In the gear room of a robot's forearm this wheel takes the twist motor's torque from a 30-tooth pinion of module 2, 96 mm away, and passes it to a Ø20 shaft with a 6 x 6 x 22 key at 2.2:1. From the front face of the shaft's rear bearing (20 x 42, sealed, its inner ring about Ø27), the pinion's teeth reach from 1 to 19 mm, the key's middle lies at 12 mm, and the next wheel begins at 24 mm; the shaft slides through the part as the forearm warms, and nothing else holds the part endways. It carries 31 N·m at the drive's peak, up to 57 when the brake closes, and turns at 2,000 rpm in grease; 300 are made a year.

With 96 mm between centres and 2.2:1, the wheel has 66 teeth. They are 16 mm wide, so the pinion overlaps them by 1 mm on each side.

Hubs on both sides do two jobs. They make the bore 23.5 mm long, enough for the whole key: 57 N·m / 10 mm on 16 × 2.5 mm of flank is 143 MPa. They also trap the wheel between the bearing's inner ring and the next wheel with 0.5 mm of play, so it needs no circlip and lifts off by hand. The rear hub is Ø29, and must touch the inner ring alone. A flat face would be Ø28 inside its chamfer, overhang the Ø27 ring by 0.5 mm all round and could rub the bearing's standing seal. So the face is turned back by 0.5 mm outside Ø24, and only the nose that this leaves meets the ring. The keyway cuts through the nose, but the key begins 1 mm from the bearing and lies wholly under the Ø29; a hub of Ø24 all along would be open over the key.

The pitch line runs at 14 m/s. The wheel is turned from 16MnCr5, hobbed, broached, case hardened, ground in the bore and honed on its teeth.

CAD program (CadQuery, mm):

```python
"""Twist gear. z runs forward along the shaft; the front face of the shaft's rear bearing lies at z = 2."""

import math
import cadquery as cq

LEAD_IN = 0.5  # chamfer on turned edges


def polar(r, angle):
    return r * math.cos(math.radians(angle)), r * math.sin(math.radians(angle))


WRIST_MODULE = 2
WRIST_GEAR_TEETH = 66
GEAR_POCKET_Z = 2
BACKLASH = 0.05
KEY_WIDTH, KEY_HEIGHT = 6, 6
KEY_SUNK, KEY_ROOM = 3.5, 0.3


def half_tooth(module, teeth, r, thinner):
    """Half the angle of an involute tooth at radius r, in degrees."""
    pitch_r, pressure = module * teeth / 2, math.radians(20)
    roll = math.acos(min(1, pitch_r * math.cos(pressure) / r))
    return math.degrees((math.pi / 2 - thinner) * module / (2 * pitch_r) + math.tan(pressure) - pressure - math.tan(roll) + roll)


def tooth_gaps(module, teeth, z0, z1, backlash=BACKLASH):
    """The ring of gaps that the hob cuts; a tooth stands on +x."""
    root, tip = module * (teeth / 2 - 1.25), module * (teeth / 2 + 1)
    radii = [root + (tip - root) * k / 6 for k in range(7)]
    halves = [half_tooth(module, teeth, r, backlash) for r in radii]
    ring = (
        cq.Workplane("XY", origin=(0, 0, z0 - 0.01))
        .circle(tip + 2)
        .moveTo(*polar(root, -halves[0]))
    )
    for k in range(teeth):
        middle, following = 360 * k / teeth, 360 * (k + 1) / teeth
        rising, falling = ([polar(r, middle + way * half) for r, half in zip(radii, halves)] for way in (-1, 1))
        ring = (
            ring.spline(rising[1:], includeCurrent=True)
            .threePointArc(polar(tip + 0.05, middle), falling[-1])
            .spline(falling[-2::-1], includeCurrent=True)
            .threePointArc(polar(root, (middle + following) / 2), polar(root, following - halves[0]))
        )
    return ring.close().extrude(z1 - z0 + 0.02)


REAR_SPURS_Z = {"twist": 4, "bend": 26}
TWIST_ROD_D = 20
END_PLAY = 0.5
SPUR_Z0, SPUR_Z1 = REAR_SPURS_Z["twist"], REAR_SPURS_Z["twist"] + 16
TWIST_HUB_END = REAR_SPURS_Z["bend"] - END_PLAY
NOSE_R, NOSE_L = 12, 0.5  # only this nose touches the bearing's inner ring; the hub round it clears the seal
BORE_R, TIP_R = TWIST_ROD_D / 2, WRIST_MODULE * (WRIST_GEAR_TEETH / 2 + 1)
TWIST_GEAR = [
    (BORE_R, GEAR_POCKET_Z + LEAD_IN),
    (BORE_R + LEAD_IN, GEAR_POCKET_Z),
    (NOSE_R, GEAR_POCKET_Z),
    (NOSE_R, GEAR_POCKET_Z + NOSE_L),
    (14.5 - LEAD_IN, GEAR_POCKET_Z + NOSE_L),
    (14.5, GEAR_POCKET_Z + NOSE_L + LEAD_IN),
    (14.5, SPUR_Z0),
    (TIP_R - LEAD_IN, SPUR_Z0),
    (TIP_R, SPUR_Z0 + LEAD_IN),
    (TIP_R, SPUR_Z1 - LEAD_IN),
    (TIP_R - LEAD_IN, SPUR_Z1),
    (22, SPUR_Z1),
    (22, TWIST_HUB_END - LEAD_IN),
    (22 - LEAD_IN, TWIST_HUB_END),
    (BORE_R + LEAD_IN, TWIST_HUB_END),
    (BORE_R, TWIST_HUB_END - LEAD_IN),
]

# in the hub, on +x
keyway = cq.Workplane("XY", origin=(0, 0, GEAR_POCKET_Z)).box(
    BORE_R - KEY_SUNK + KEY_HEIGHT + KEY_ROOM,
    KEY_WIDTH,
    TWIST_HUB_END - GEAR_POCKET_Z,
    centered=(False, True, False),
)

result = (
    cq.Workplane("XZ")
    .polyline(TWIST_GEAR)
    .close()
    .revolve(360, (0, 0, 0), (0, 1, 0))
    .cut(tooth_gaps(WRIST_MODULE, WRIST_GEAR_TEETH, SPUR_Z0, SPUR_Z1))
    .cut(keyway)
)
```
